This part closes the rear of a cast aluminium gear housing on an outdoor target lifter, sealed to IP67. Positions are x across and z up from the output shaft's axis; depths run rearwards from the housing's rim.

- Rim: 178 mm wide, z -129 to 56, 12 mm broad. Gasket 0.8 mm when squeezed. Eleven M4 threads: (±83, -105), (±83, -37), (±83, 31), (±55, 50), (±55, -123), (0, 50).
- A motor brake, 56 mm across, sticks out to 19 mm at (0, -75).
- A latch's catch plate sits at (0, -36), depth 26.5, on one M5 screw. It is pulled down with up to 700 N.
- A fixed tongue stands at depth 27.5 behind the brake.
- Connectors: a flanged socket at (58, -80), cut-out 32.5 mm, four M3 at 31.75 mm square; M16 x 1.5 at (63, -45); an M12 x 1.5 vent at (-62, 20).
- 300 a year.

A flat plate would foul the brake, and a plate thick enough to clear it would be heavy. The cover is therefore sand-cast in A356 with a hollow bulge, 70 mm wide with 4 mm walls. At 300 a year a pattern pays, and die-casting tools would not.

The bulge reaches 26.5 mm, which clears the brake and stays 1 mm off the tongue. It runs up to z = -16 so that its flat back also carries the catch plate. Behind the M5 thread stands an inner boss. The thread is blind, with about 1.5 mm of metal left, so no water passes the screw.

The surrounding plate is 7 mm thick, for the connector threads and the screw seats. Two pockets inside thin it to 4 mm where nothing is fastened. Each connector gets a face milled 1.5 mm into the cast skin, since a seal will not hold on raw casting. The flanged socket's four M3 threads run right through the wall, so their screws must go in with thread seal. The lower edge stops 1 mm above the housing's foot, so the housing alone takes the seat.

CAD program (build123d, mm):

```python
"""Drive cover. Here y runs rearwards from the output shaft's axis, so the housing's rim lies at y = 99."""

import math
from build123d import *

PITCH = {3: 0.5, 4: 0.7, 5: 0.8, 6: 1, 8: 1.25, 10: 1.5, 12: 1.5, 16: 1.5, 20: 1.5, 25: 1.5}
CLEAR = {3: 3.4, 4: 4.5, 5: 5.5, 6: 6.6, 8: 9, 10: 11}
THREAD = dict(cover=8.2, lantern=10.8, hub=20, board=5.4, arm=14, hood=12.6, motor=11.5, end=7, collar=12, lid=9.6, stop=10, plate=7)  # depths of blind threads
DRAFT = 1
GASKET_GAP = 0.8
UP = (Align.CENTER, Align.CENTER, Align.MIN)
X, Y, Z = Vector(1, 0, 0), Vector(0, 1, 0), Vector(0, 0, 1)


def both(*points):
    """The points and their mirror images in x."""
    return [(side * x, *rest) for x, *rest in points for side in (1, -1)]


def slope(length, angle=DRAFT):
    return length * math.tan(math.radians(angle))


DECK = 16
TRAY_T = 3
KEEPER_Z = 112
LIFT_Z = 148
DRIVE_W = 178
DRIVE_REAR = 99
DRIVE_TOP = 56
DRIVE_R = 8
WALL = 4
DRIVE_BOTTOM = DECK + TRAY_T - LIFT_Z
COVER_T, COVER_SEAT, M4_SEAT_D = 7, 4.4, 8
COVER_SCREWS = both((83, -105), (83, -37), (83, 31), (55, 50), (55, -123)) + [(0, 50)]
BULGE_W, BULGE_Z, BULGE_Y = 70, (-112, -16), 125.5  # takes the motor's brake
COVER_POCKETS = [((34, 118), (-58, -55)), ((110, 52), (20, 16))]  # thin the cover from inside: size, x and z
COVER_PORTS, COVER_SOCKET = [(63, -45, 16), (-62, 20, 12)], (58, -80)  # signal socket and vent: x, z, thread; motor socket
SHELLS = {21: (39.7, 31.75, 32.5, 34.9, 41), 15: (31, 24.61, 23.5, 25.4, 31)}  # D38999/20 wall sockets: flange, screw spacing, cut-out, coupling thread, plug
DRIVE_SHELL = 21
PORT_SEAT = {12: 20, 16: 24, 20: 32, 25: 36}
SPOT = 1.5  # depth of a spot face in a cast skin


def on(at, normal=Z, across=None):
    """A place on a face, with z pointing out of it."""
    normal = Vector(normal)
    return Location(Plane(at, x_dir=across or (Y if abs(normal.X) > 0.9 else X), z_dir=normal))


def turned(*profile):
    with BuildPart() as body:
        with BuildSketch(Plane.XZ):
            Polygon(*profile, align=None)
        revolve(axis=Axis.Z)
    return body.part


def ring(bore, outside, z0, z1, edge=0.0):
    """A plain ring or, without a bore, a pin, with broken edges."""
    r, inside = outside / 2, bore / 2
    outer = [(r - edge, z0), (r, z0 + edge), (r, z1 - edge), (r - edge, z1)] if edge else [(r, z0), (r, z1)]
    inner = [(inside + edge, z1), (inside, z1 - edge), (inside, z0 + edge), (inside + edge, z0)] if edge and bore else [(inside, z1), (inside, z0)]
    return turned(*outer, *inner)


def cut(places, tool):
    with Locations(*places):
        add(tool, mode=Mode.SUBTRACT)


def tap_drill(d):
    return round(d - PITCH[d] + 0.001, 1)


def drill_depth(d, thread):
    return round(thread + 1.5 * PITCH[d] + 0.3, 1)


def hole(d, depth, pointed=False):
    return turned((0, 2), (d / 2, 2), (d / 2, -depth), (0, -depth - pointed * 0.3 * d))


def tapped(d, thread):
    """A blind thread, with the drill's run-out under it."""
    core, depth = tap_drill(d) / 2, drill_depth(d, thread)
    return turned((0, 2), (d / 2, 2), (d / 2, -thread), (core, -thread), (core, -depth), (0, -depth - 0.6 * core))


def port(d, depth):
    """A spot face with a fine thread through the wall, for a socket, gland or vent."""
    return turned((0, 3), (PORT_SEAT[d] / 2, 3), (PORT_SEAT[d] / 2, 0), (d / 2, 0), (d / 2, -depth), (0, -depth))


def shell_screws(shell):
    return both((SHELLS[shell][1] / 2, SHELLS[shell][1] / 2), (SHELLS[shell][1] / 2, -SHELLS[shell][1] / 2))


def shell_seat(shell):
    with BuildSketch() as seat:
        RectangleRounded(SHELLS[shell][0] + 2, SHELLS[shell][0] + 2, 4)
    return seat.sketch


def shell_port(shell, depth):
    """A milled seat, cut-out and four M3 threads for a D38999/20 socket."""
    with BuildPart() as tool:
        extrude(shell_seat(shell), amount=3)
        add(hole(SHELLS[shell][2], depth))
        with Locations(*shell_screws(shell)):
            add(hole(3, depth))
    return tool.part


def drafted(plane, size, radius, depth, angle=DRAFT, end=0.0, at=(0, 0)):
    """A rounded box that narrows away from the plane, with an edge radius at its far end."""
    with BuildPart() as box:
        with BuildSketch(plane):
            with Locations(at):
                RectangleRounded(*size, radius)
        extrude(amount=depth, taper=angle)
        if end:
            fillet(box.faces().sort_by(Axis(plane.origin, plane.z_dir))[-1].edges(), end)
    return box.part


DRIVE_H, DRIVE_MID = DRIVE_TOP - DRIVE_BOTTOM, (DRIVE_TOP + DRIVE_BOTTOM) / 2
COVER_Y = DRIVE_REAR + GASKET_GAP
COVER_SEAT_AT = on((COVER_SOCKET[0], COVER_Y + COVER_T - SPOT, COVER_SOCKET[1]), Y)


def cover_casting(stock=0.0):
    back, size, at = Plane((0, COVER_Y - stock, 0), x_dir=X, z_dir=Y), (BULGE_W, BULGE_Z[1] - BULGE_Z[0]), (0, -sum(BULGE_Z) / 2)
    with BuildPart() as cover:
        grow = 2 * slope(stock, 2)
        add(drafted(back, (DRIVE_W + grow, DRIVE_H - 1 + grow), DRIVE_R + 3 + grow / 2, COVER_T + stock, 2, end=2, at=(0, -DRIVE_MID - 0.5)))
        add(drafted(back.offset(stock + 1), size, 14, BULGE_Y - COVER_Y - 1, 2, end=6, at=at))
        fillet([e for e in cover.edges() if abs(e.center().Y - COVER_Y - COVER_T) < 0.01 and abs(e.center().X) < BULGE_W / 2 + 1 and BULGE_Z[0] - 1 < e.center().Z < BULGE_Z[1] + 1], 2)
        grow = 2 * slope(stock + 1, 2) - 2 * WALL
        add(drafted(back.offset(-1), (size[0] + grow, size[1] + grow), 14 + grow / 2, BULGE_Y - WALL - COVER_Y + stock + 1, 2, end=3, at=at), mode=Mode.SUBTRACT)
        for pocket, (x, z) in COVER_POCKETS:
            add(drafted(back.offset(-1), pocket, 8, COVER_T - WALL + stock + 1, 5, end=2, at=(x, -z)), mode=Mode.SUBTRACT)
        with Locations(on((0, BULGE_Y - 2, KEEPER_Z - LIFT_Z), -Y)):
            Cone(8, 6, 10.5, align=UP)
    return cover.part


with BuildPart() as cover:
    add(cover_casting())
    cut([on((x, COVER_Y + COVER_SEAT, z), Y) for x, z in COVER_SCREWS], ring(0, M4_SEAT_D, 0, 3) + hole(CLEAR[4], 6))
    for x, z, d in COVER_PORTS:
        cut([on((x, COVER_Y + COVER_T - SPOT, z), Y)], port(d, 7))
    cut([COVER_SEAT_AT], shell_port(DRIVE_SHELL, 7))
    cut([on((0, BULGE_Y, KEEPER_Z - LIFT_Z), Y)], tapped(5, THREAD["cover"]))

result = cover.part
```
